- A conveyor belt hangs on two roller chains. Where its empty run comes down a 60° incline and bends level, tension lifts the rollers off their track. This part holds one chain down there.
- x counts from the tail end, y from the centreline, z from the shop floor.
- The pins' path: level at z = 52 up to x = 2547, then a 555 mm radius about (2547, 607), then 60° upward from (3027, 330).
- Rollers: 30 mm diameter, 9.4 mm wide, centred on y = 140, 63 mm apart. They need about 3 mm of play, and the belt may drift 1.5 mm sideways.
- The wall's inner face is at y = 181.
- Cross ties limit the room to 30 mm above the pins' path.
- The belt runs both ways. Reversing against a jam, one chain may pull 3.33 kN, which lifts each roller with 0.38 kN.
- Wet with coolant and fines. Yearly need: 300.

Tension pulls the chain toward the inside of the bend, so the part is a rail over the rollers that follows the same curve. It is an S235 strip, 48 × 4 mm, laser cut, bent at both ends, rolled once, welded to the wall by one edge and painted.

Its underside runs 18 mm above the pins: 15 mm of roller radius and 3 mm of play. It covers the whole bend, with about 107 mm of straight before it and 140 mm after.

Each roller pushes 41 mm out from the wall, on 63 mm of strip: 380 × 41 / (63 × 4² / 6) = 93 MPa. A 2 mm strip would see four times that, well past yield at 235 MPa.

Rollers enter from above in normal running and from the trough in reversal. Both ends therefore turn away by 5 mm over 24 mm, so that a lifted roller slides under instead of striking an edge. Those ends still fit below the ties.

The model, in build123d:

```python
"""Return hold down. x and z are the conveyor's; the strip's middle is drawn at y = 0 and lies at y = 157 in the conveyor."""

import math
from build123d import *

BASE = 8  # the foot bars' thickness
ANGLE = 60
SIN, COS = math.sin(math.radians(ANGLE)), math.cos(math.radians(ANGLE))
FOOT_X = 2888  # where the incline's underside meets the floor
PITCH = 63
ROLLER_D = 30
SHAFT_Z = 1309
TEETH = 6
PITCH_R = PITCH / 2 / math.sin(math.pi / TEETH)
RETURN_Z = 52
CARRY_Z = 107
FOOT_R, KNEE_R = 500, 280
TRACK_W, TRACK_T, TRACK_PLAY, TRACK_LEAD = 48, 4, 3, (24, 5)
RETURN_HOLD_X = 2440
HOLD_END_Z = 460
HOLD_LEAD = (70, 19)


def slope(s, n):
    """x and z of a point of the incline."""
    return FOOT_X + s * COS - n * SIN, s * SIN + n * COS


def level(n, z):
    """The point at height z that lies n inside the incline's underside."""
    return slope((z - n * COS) / SIN, n)


def folded(points, t, radii=None):
    """The section of a bent strip. Its metal lies to the left of the line through points; the inner radii are t unless given."""
    points = [Vector(p) for p in points]
    ways = [(b - a).normalized() for a, b in zip(points, points[1:])]
    lefts = [Vector(-w.Y, w.X) for w in ways]
    back = [p + (a + b) * (t / (1 + a.dot(b))) for p, a, b in zip(points, lefts[:1] + lefts, lefts + lefts[-1:])]
    turns_left = [a.cross(b).Z > 0 for a, b in zip(ways, ways[1:])]
    radii = radii or [t] * len(turns_left)
    with BuildSketch() as section:
        with BuildLine():
            FilletPolyline(*points, radius=[r + t * left for r, left in zip(radii, turns_left)])
            FilletPolyline(*back, radius=[r + t * (not left) for r, left in zip(radii, turns_left)])
            Line(points[0], back[0])
            Line(points[-1], back[-1])
        make_face()
    return section.sketch


def run_section(z, lift, t, start, end_z=None, end_x=None, lead=None, end_lead=None):
    """A strip whose underside lies lift above the pins of the run at height z. It ends on the incline at end_z, or in the head at end_x.
    Leads, by length and rise, bend its ends away from the rollers, which also run backward to clear a jam."""
    n, away = z - BASE + lift, math.copysign(1, lift)
    points, radii = [(start, z + lift), level(n, z + lift)], [FOOT_R + CARRY_Z - z - lift - t]
    if lead:
        points, radii = [(start - lead[0], z + lift + away * lead[1]), *points], [lead[0] if lead == HOLD_LEAD else t, *radii]
    if end_z:
        s = (end_z - n * COS) / SIN
        points += [slope(s, n), *([slope(s + end_lead[0], n + away * end_lead[1])] if end_lead else [])]
    else:
        top = SHAFT_Z + lift + (PITCH_R if z == CARRY_Z else -PITCH_R)
        points += [level(n, top), *([(end_x - end_lead[0], top), (end_x, top + away * end_lead[1])] if end_lead else [(end_x, top)])]
        radii += [KNEE_R + lift]
    return folded(points, t, radii + [t] * bool(end_lead))


section = run_section(RETURN_Z, ROLLER_D / 2 + TRACK_PLAY, TRACK_T, RETURN_HOLD_X, HOLD_END_Z, lead=TRACK_LEAD, end_lead=TRACK_LEAD)
width = TRACK_W

with BuildPart() as piece:
    with BuildSketch(Plane.XZ):
        add(section)
    extrude(amount=width / 2, both=True)

result = piece.part
```
